This upright shaft drives a clockwise propeller on a small quadcopter. Heights count from the arm's underside: a ball bearing of 1.5 mm bore sits at 1 to 3 mm, one of 2 mm bore at 11.5 to 13 mm, and between them a plastic gear with a 1.65 mm bore at 7.3 to 10.7 mm. The shaft is fitted from above, through the upper bearing and into the gear, before the lower bearing goes in, and no press force may cross a bearing. The propeller's hub starts at 13.8 mm, is pinched on by hand, against the shaft's foot, with about 30 N and grips up to 17.2 mm; anticlockwise propellers, whose 2 mm bores have two flats 0.8 mm from the axis, must not fit. The shaft carries 3.07 mN m and 0.39 N of lift at up to 15,300 rpm, with 0.1 mm of end float. The need is 2,000 a year.

Because the shaft enters from above, its diameters grow upward: 1.49 mm in the lower bearing, 1.7 mm in the gear, 1.99 mm in the upper bearing, then a 3.4 mm collar. Both journals have 0.01 mm of slip, so the bearings go on without force. The gear's seat is knurled up to 1.85 mm, which grips the 1.65 mm bore and still passes the upper bearing.

It is turned from 303 stainless steel, which machines well and needs no coating, then knurled and ground on the journals.

The collar stands 0.1 mm above the upper bearing, which gives the end float, and the propeller is pushed down to its top. The shaft's foot ends level with the arm's underside, where a coin held against it backs it, so that this push doesn't cross the upper bearing. A bare fingertip won't do: it would rest on the arm around the 1.2 mm foot, and the collar would sink the 0.1 mm onto the bearing. A groove of 1.2 mm diameter near the foot takes an E-clip under the lower bearing, which carries the lift.

One flat, 0.6 mm from the axis, drives the propeller. The opposite side stays fully round at 1 mm, so a bore with flats at 0.8 mm can't pass centrally. Nor can it pass off centre: the shaft's 1.6 mm from flat to back would match the bore's flats if shifted by 0.2 mm, but the flat's corners would then stand 1.13 mm from the bore's axis, outside its 1 mm radius.

The model, in OpenSCAD:

```openscad
// Rotor shaft.

$fn = 96;
eps = 0.01;

MOTOR_Z = 5.7;
BOX_H = 13;
SEAT_SINK = 1;
LEAD_IN = 0.3;
WHEEL_FACE = 1.6;
WHEEL_HUB = 5;
WHEEL_BORE = 1.65;  // pressed on the knurl, up to the shaft's shoulder
UPPER_BORE = 2;
LOWER_BORE = 1.5;
SLIP = 0.01;
END_FLOAT = 0.1;
KNURL_D = 1.7;  // knurled up to 1.85, so that it still passes the upper bearing
KNURL_Z = MOTOR_Z + WHEEL_FACE;
SHOULDER_Z = MOTOR_Z + WHEEL_HUB - LEAD_IN + (KNURL_D - WHEEL_BORE) / 2;
SHAFT_COLLAR_D = 3.4;  // the propeller's stop
SHAFT_COLLAR_H = 0.7;
SHAFT_COLLAR_Z = BOX_H + END_FLOAT;
SPIGOT_D = 2;
SPIGOT_Z = SHAFT_COLLAR_Z + SHAFT_COLLAR_H;
SHAFT_L = 17.2;
FLAT = 0.6;
CLIP_T = 0.3;
CLIP_GROOVE_D = 1.2;
CLIP_GROOVE_W = 0.5;
CLIP_Z = SEAT_SINK - CLIP_T;

lower = LOWER_BORE - SLIP;
upper = UPPER_BORE - SLIP;

// A solid round the z axis, through [diameter, z] from the bottom up.
module turned(steps) {
    rotate_extrude()
        polygon([
            [0, steps[0][1]],
            for (s = steps) [s[0] / 2, s[1]],
            [0, steps[len(steps) - 1][1]]
        ]);
}

module clip_groove() {
    translate([0, 0, CLIP_Z])
        linear_extrude(CLIP_GROOVE_W)
            difference() {
                circle(d = 2 * UPPER_BORE);
                circle(d = CLIP_GROOVE_D);
            }
}

// The propeller's seat, with a flat at y = FLAT, rooted in the collar.
module spigot() {
    difference() {
        turned([
            [SPIGOT_D, SPIGOT_Z - eps],
            [SPIGOT_D, SHAFT_L - LEAD_IN],
            [SPIGOT_D - LEAD_IN, SHAFT_L]
        ]);
        translate([-SPIGOT_D, FLAT, SPIGOT_Z - 2 * eps])
            cube([2 * SPIGOT_D, SPIGOT_D, SHAFT_L - SPIGOT_Z + 3 * eps]);
    }
}

module shaft() {
    difference() {
        turned([
            [lower - LEAD_IN, 0],
            [lower, LEAD_IN],
            [lower, KNURL_Z - LEAD_IN],
            [KNURL_D, KNURL_Z],
            [KNURL_D, SHOULDER_Z],
            [upper, SHOULDER_Z + (upper - KNURL_D) / 2],
            [upper, SHAFT_COLLAR_Z],
            [SHAFT_COLLAR_D, SHAFT_COLLAR_Z],
            [SHAFT_COLLAR_D, SPIGOT_Z]
        ]);
        clip_groove();
    }
    spigot();
}

shaft();
```
